Each foot of our drone needs a joint between a landing strut and the skid below it. Both are carbon tubes, 16 mm outside with a 1 mm wall. They meet at 90°, with their axes in one plane. The strut's end rests on the skid's surface, 8 mm from the skid's axis, and the skid runs straight through the joint.

A 3 g landing pushes up with 122 N at each joint. It lands on grass, gravel and concrete, between -15 and 50 °C, often wet. The tubes have no holes and shouldn't get any. A technician must be able to release either tube with hand tools. We build 150 aircraft with four joints each, so 600 a year.

Undrilled tubes call for clamping. One 1 mm slit, in the plane of both axes, opens both bores, and four M3 bolts with lock nuts draw it shut. Loosening them frees strut and skid.

At 600 a year a mould is worth having, and glass-filled nylon doesn't corrode in wet grass. Two slides core the skid's bore from its ends; a third cores the strut's bore and the slit.

Both barrels are 20 outside, a 2 mm wall. The skid is held over 38 mm and the strut over 32. The slit stops at the skid's axis, so the wall under the skid stays whole.

The bolts pass through flat ears 5.6 thick over both halves. They stand 13.2 from the strut's axis, and the lower pair 13.2 from the skid's, which keeps heads and nuts just clear of the barrels. Between the bolt rows the ears narrow to a web 30 wide.

The part in CadQuery (millimetres):

```python
"""Leg tee. Joins a strut (along Y) to the skid (along X). One slit opens both bores, and four bolts draw it shut."""

import cadquery as cq

M3_CLEAR = 3.4
SLIT = 1
LEG_D = 16
TEE_WALL, TEE_HALF, TEE_HEIGHT, TEE_SEAT, TEE_EAR_R, TEE_WEB = 2, 19, 40, 2.8, 4.5, 15
TEE_HOLES = [(x, y) for x in (-13.2, 13.2) for y in (13.2, 35)]

outer, (ear_x, ear_y) = LEG_D / 2 + TEE_WALL, TEE_HOLES[-1]
low_y = TEE_HOLES[0][1]

skid_ears = (
    cq.Workplane("XY")
    .center(0, (low_y + TEE_EAR_R) / 2)
    .rect(2 * (ear_x + TEE_EAR_R), low_y + TEE_EAR_R)
    .extrude(TEE_SEAT, both=True)
    .edges("|Z")
    .fillet(TEE_EAR_R)
)
strut_ears = (
    cq.Workplane("XY")
    .center(0, ear_y)
    .slot2D(2 * (ear_x + TEE_EAR_R), 2 * TEE_EAR_R)
    .extrude(TEE_SEAT, both=True)
)
web = (
    cq.Workplane("XY")
    .center(0, (low_y + ear_y) / 2)
    .rect(2 * TEE_WEB, ear_y - low_y)
    .extrude(TEE_SEAT, both=True)
)
ears = strut_ears.union(skid_ears).union(web)

skid_bore = cq.Workplane("YZ").circle(LEG_D / 2).extrude(TEE_HEIGHT, both=True)
strut_bore = cq.Workplane("XZ").circle(LEG_D / 2).extrude(-2 * TEE_HEIGHT)
slit = cq.Workplane("XY").box(2 * TEE_HEIGHT, TEE_HEIGHT, SLIT).translate((0, TEE_HEIGHT / 2, 0))
bolts = cq.Workplane("XY").pushPoints(TEE_HOLES).circle(M3_CLEAR / 2).extrude(outer, both=True)

tee = (
    cq.Workplane("YZ")
    .circle(outer)
    .extrude(TEE_HALF, both=True)
    .union(cq.Workplane("XZ").circle(outer).extrude(-TEE_HEIGHT))
    .union(ears)
    .cut(skid_bore)
    .cut(strut_bore)
    .cut(slit)
    .cut(bolts)
)

result = tee
```
